Weld spatter must be kept off the guide rails of a vertical axis. One cover goes on each side; the two should be the same piece, turned end for end. Dimensions are in mm from the axis's centreline and mounting face.

- End plates stand 745 apart, and the cover must not touch them.
- The base's side wall is 63 out and 62 high, with six M3 threads 53 high, 134 apart, the first 35 from the lower end on one side and 35 from the upper end on the other.
- The carriage sweeps out to 61, between 64 and 76 high. Its raised bar, 49.5 out, runs from 76 to 90 high and must pass the cover's edge.
- A sensor flag passes over the cover at 83 high. Sensors on the wall reach 40 high.
- The rails are oiled through the cover with a 4 mm nozzle, 55 out.
- It carries no load. 240 a year.

Seen from the end, the cover is an angle that rises outside the carriage and turns in over it. That section stays the same for the whole length, so I extrude it in 6063 with a 1.5 mm wall. Bent sheet would also do, but the lip is 744 mm long and runs close to a moving bar, and a profile holds that line better than a long, narrow fold. The year's need is 179 m.

The lip ends 50.5 mm out, 1 mm from the bar. Its top is 82 mm high, 1 mm under the flag, and its underside clears the carriage by 4.5 mm. The foot starts 46 mm high, above the sensors. A slanted corner joins the two legs.

At 744 mm long, it leaves 0.5 mm at each end plate. Six 3.4 mm holes take the M3 screws, and a 4.5 mm oil hole sits above each one.

The part in build123d (millimetres):

```python
"""Z side cover."""

from collections import namedtuple
from build123d import *

EY = Vector(0, 1, 0)
EZ = Vector(0, 0, 1)
CLEAR = {3: 3.4, 4: 4.5, 5: 5.5, 6: 6.6, 8: 9}
Screw = namedtuple("Screw", "d nut_d flange_d flat circle bolt journal drive_end bearing_d bearing_w tail tail_bearing_d trough block_holes cap_holes stop_holes")
SCREW_16 = Screw(16, 28, 48, 40, 38, 5, 12, 10, 28, 8, 10, 26, 56, 41, 26, 34)  # DIN 69051 nut, 7001 and 6000 bearings
Motor = namedtuple("Motor", "frame length spigot circle bolt plugs")
Module = namedtuple("Module", "name length width plate_w cover_w deck_w bars rail_gauge rail_l screw lead nut_l motor stroke drawn rows dowels")
Z_AXIS = Module("Z", length=745, width=126, plate_w=129, cover_w=77, deck_w=122, bars=(39.5, 49.5), rail_gauge=82, rail_l=560, screw=SCREW_16, lead=5, nut_l=50,
                motor=Motor(60, 128, 50, 70, 5, (44, 16)), stroke=(130, 430), drawn=150, rows=(425, 535, 595), dowels=(445, 560))
COVER_Z = 84
COVER_GAP = 0.5  # the sawn covers end short of both end plates, which seat on the base alone
SIDE_COVER_T, SIDE_COVER_XS, SIDE_COVER_Z = 1.5, range(35, 740, 134), 53
OIL_HOLE = 4.5
RAIL_OIL_Y = 55


def prism(corners, depth, plane=Plane.XY, r=0, mode=Mode.ADD):
    with BuildSketch(plane, mode=Mode.PRIVATE) as outline:
        Polygon(*corners, align=None)
        if r:
            fillet(outline.vertices(), r)
    extrude(outline.sketch, depth, dir=plane.z_dir, mode=mode)


def boss(spots, d, length, way=EZ, mode=Mode.ADD):
    with Locations(*[Plane(p, z_dir=way).location for p in spots]):
        Cylinder(d / 2, length, align=(Align.CENTER, Align.CENTER, Align.MIN), mode=mode)


def drill(spots, d, depth, way=-EZ):
    boss(spots, d, depth, way, Mode.SUBTRACT)


w, t, lip, top = Z_AXIS.width / 2, SIDE_COVER_T, Z_AXIS.bars[1] + 1, COVER_Z - 2
with BuildPart() as cover:
    prism([(w, 46), (w + t, 46), (w + t, top - 4), (w + t - 4, top), (lip, top), (lip, top - t), (w - 3, top - t), (w, top - t - 3)],
          Z_AXIS.length - 2 * COVER_GAP, Plane.YZ.offset(COVER_GAP))
    drill([(x, w + t, SIDE_COVER_Z) for x in SIDE_COVER_XS], CLEAR[3], t, -EY)
    drill([(x, RAIL_OIL_Y, top) for x in SIDE_COVER_XS], OIL_HOLE, t)

result = cover.part
```
